The operator lifts the inner end of a chip conveyor's trough from outside the tunnel, by nuts on a rod that pulls a lever deep inside. Design the rod.

Positions are from the lever's eye, in one upright plane:

- At the eye: a rod end with an M12 female thread, whose mouth is 50 mm from the eye's centre, and a lock nut.
- Anchor: a 12 mm plate with a 13.5 mm hole, 1,738 mm toward the head and 165 mm up. The hole's axis rises 3 degrees toward the head. An M12 nut sits on each side, the inner one on a 5 mm washer.
- In the way: another lever's rod end, 32 mm across, 773 mm along and 78 mm up. Its own rod leaves it toward the head, also rising 3 degrees.
- Travel: 11 mm each way.
- Pull: an estimated 0.9 kN on the roller, at arms of 90 and 62 mm, gives 1.3 kN.
- Wet with coolant; 120 a year.

A straight rod would pass 5 mm below the centre of the other lever's eye, and hit it. The rod is therefore cranked over it: 708 mm, a bend of 5.7 degrees, then 1,075 mm. The second leg runs parallel to the other rod, 36 mm above it, and clears its rod end by 7.5 mm before it is loaded.

The crank has a price. The bend lies 42 mm off the line of pull, and the pull straightens the bar. One only as thick as its threads, 12 mm, is too limber for that: at 1.3 kN its bend would sink by about 23 mm, and only 14 mm would be free. From about 0.5 kN the rod would lie on the other rod end.

The bar is therefore 25 mm thick between the threads, and turned down to 12 mm for them. It starts 7.5 mm clear, and at full pull sinks by 1,300 x 42 x 737 x 1,009 / (3 x 210,000 x 19,175) = 3.4 mm. It weighs 6.4 kg, and sags under that by another 5 x 0.038 x 1,746⁴ / (384 x 210,000 x 19,175) = 1.1 mm. That leaves 3.0 mm. When the other lever is lowered all the way, its rod end comes 2.3 mm closer, and 0.7 mm is left. A bend half a degree too flat would take 3.6 mm, so it may only be sharper: 5.7 to 6.2 degrees.

At the bend the pull gives 1,300 x 42 / 1,534 mm³ = 36 MPa of bending. Where the 12 mm end begins, 75 mm from the eye, the bar lies 4.3 mm off the line: 1,300 x 4.3 / 170 mm³ = 33 MPa, and about 12 MPa of tension on top. S355 would bear it, and quenched and tempered 42CrMo4 has ample reserve.

The bar is threaded M12 at both ends and bent to a radius of 150 mm. At 60 mm its outside would stretch by 12.5 / 60 = 21%, and tempered 42CrMo4 breaks at about 11%. At 150 mm it stretches by 8%. At the eye 45 mm of thread take rod end and lock nut. At the anchor 130 mm reach 65 mm to either side of the plate's middle, enough for both nuts and the travel.

The part in build123d (millimetres):

```python
"""Long rod. Tempered bar, turned down at both ends for M12. It is cranked over the other lever's rod end, and bears 36 MPa of bending there at full pull.
It is 25 mm thick between the threads, so that the pull doesn't straighten it onto that rod end.
The origin is the rod's end at the eye, 30 mm from the eye's centre. y runs along the first leg, which rises 8.7 degrees when fitted."""

from math import atan2, cos, degrees, dist, radians, sin, tan
from build123d import *

FOOT_Z, SLIDE_IN_H = 80, 400  # together, the height of the trough's rim above the floor
RIM_Z = FOOT_Z + SLIDE_IN_H
TAIL_PIVOT = (190, RIM_Z - 160)
TAIL_EYE = (10, -62)
MID_PIVOT = (958, RIM_Z - 202)
MID_EYE = (15, 58)
ROD_D = 12  # at the threads
BAR_D = 25  # between them
ROD_THREADS = (45, 130)
ROD_SLOPE = 3
ROD_KINK_Y = 930
ROD_START = 30
ROD_PAST = 65
ANCHOR_Y = 1940
ROD_GAP = 36
ANCHOR_Z = MID_PIVOT[1] + MID_EYE[1] + (ANCHOR_Y - MID_PIVOT[0] - MID_EYE[0]) * tan(radians(ROD_SLOPE))
ROD_BEND_R = 150


def polar(r, angle, at=(0, 0)):
    return at[0] + r * cos(radians(angle)), at[1] + r * sin(radians(angle))


def bearing_of(a, b):
    return degrees(atan2(b[1] - a[1], b[0] - a[0]))


def shifted(a, b):
    return a[0] + b[0], a[1] + b[1]


TAIL_EYE_AT = shifted(TAIL_PIVOT, TAIL_EYE)
LOWER_ANCHOR = (ANCHOR_Y, ANCHOR_Z)
UPPER_ANCHOR = polar(ROD_GAP, 90 + ROD_SLOPE, LOWER_ANCHOR)
ROD_KINK = polar(ROD_KINK_Y - ANCHOR_Y, ROD_SLOPE, UPPER_ANCHOR)
LONG_ROD_SLOPE, ROD_CRANK = bearing_of(TAIL_EYE_AT, ROD_KINK), (dist(TAIL_EYE_AT, ROD_KINK) - ROD_START, 0)
LONG_ROD = [(0, 0), ROD_CRANK, polar(dist(ROD_KINK, UPPER_ANCHOR) + ROD_PAST, ROD_SLOPE - LONG_ROD_SLOPE, ROD_CRANK)]
THICK_PART = [(ROD_THREADS[0], 0), ROD_CRANK, polar(-ROD_THREADS[1], ROD_SLOPE - LONG_ROD_SLOPE, LONG_ROD[-1])]

with BuildPart() as rod:
    for line, d in ((LONG_ROD, ROD_D), (THICK_PART, BAR_D)):
        with BuildLine(Plane.YZ):
            FilletPolyline(*line, radius=ROD_BEND_R)
        with BuildSketch(Plane.XZ.offset(-line[0][0])):
            Circle(d / 2)
        sweep()

result = rod.part
```
